An electronics box of about 25 kg hangs behind the mast of a stacker, and each mast upright needs a spacer to hold it. That makes 600 spacers a year.

Datum: the upright's outer edge, and the box's mid-height. The upright's rear face is flat and 45 wide, from the outer edge inward. The box's front face is parallel to it, 40 behind, and 290 high. On each side the box is fixed by two M6 screws, driven from inside the box, 38 in from the datum edge and 115 above and below mid-height. Nothing can reach the far ends of these screws.

A cable bundle runs up beside the spacer, starting 52 in from the edge. The box's centre of mass is 75 behind its front. The truck shakes over floor joints, and the spacer stays on the upright for good.

The 40 gap matches a stock size, so the spacer is 40 x 40 square tube in S355, sawn to 280 and welded upright to the mast. It stops 5 short of the box at each end.

The wall is 6 because the screws thread into it: M6 gets six full turns with no nut or insert. Strength needs much less. Each post carries about 125 N, and 125 x 75 / 230 = 41 N pulls on its upper screw.

The tube sits 10 in from the upright's outer edge, which leaves a ledge for the weld, and ends 2 short of the cable bundle. The threads therefore lie 8 off the tube's middle. They are placed evenly above and below mid-height, so one part serves both sides, turned end for end.

The model, in CadQuery:

```python
"""Box post. Holds the box off the upright.

The origin is the tube's middle: 30 in from the upright's outer edge, 20 behind its rear face, at the box's mid-height.
x points outward, y to the box. POST_X and the screws' x count from the truck's middle, BOX_Z and the screws' z from the floor.
"""

import cadquery as cq

SIDES = (-1, 1)
POST, POST_X, POST_WALL = 40, 312, 6
BOX_Z = (1345, 1635)
BOX_SCREWS = [(s * 304, z) for s in SIDES for z in (1375, 1605)]

length = BOX_Z[1] - BOX_Z[0] - 10
inside = POST - 2 * POST_WALL

bore = cq.Workplane("XY").box(inside, inside, length).edges("|Z").fillet(1)
post = cq.Workplane("XY").box(POST, POST, length).edges("|Z").fillet(POST_WALL + 1).cut(bore)

screw_holes = (
    cq.Workplane("XZ", origin=(0, POST / 2, 0))
    .pushPoints([(x - POST_X, z - sum(BOX_Z) / 2) for x, z in BOX_SCREWS if x > 0])
    .circle(6 / 2)
    .extrude(POST_WALL)
)

result = post.cut(screw_holes)
```
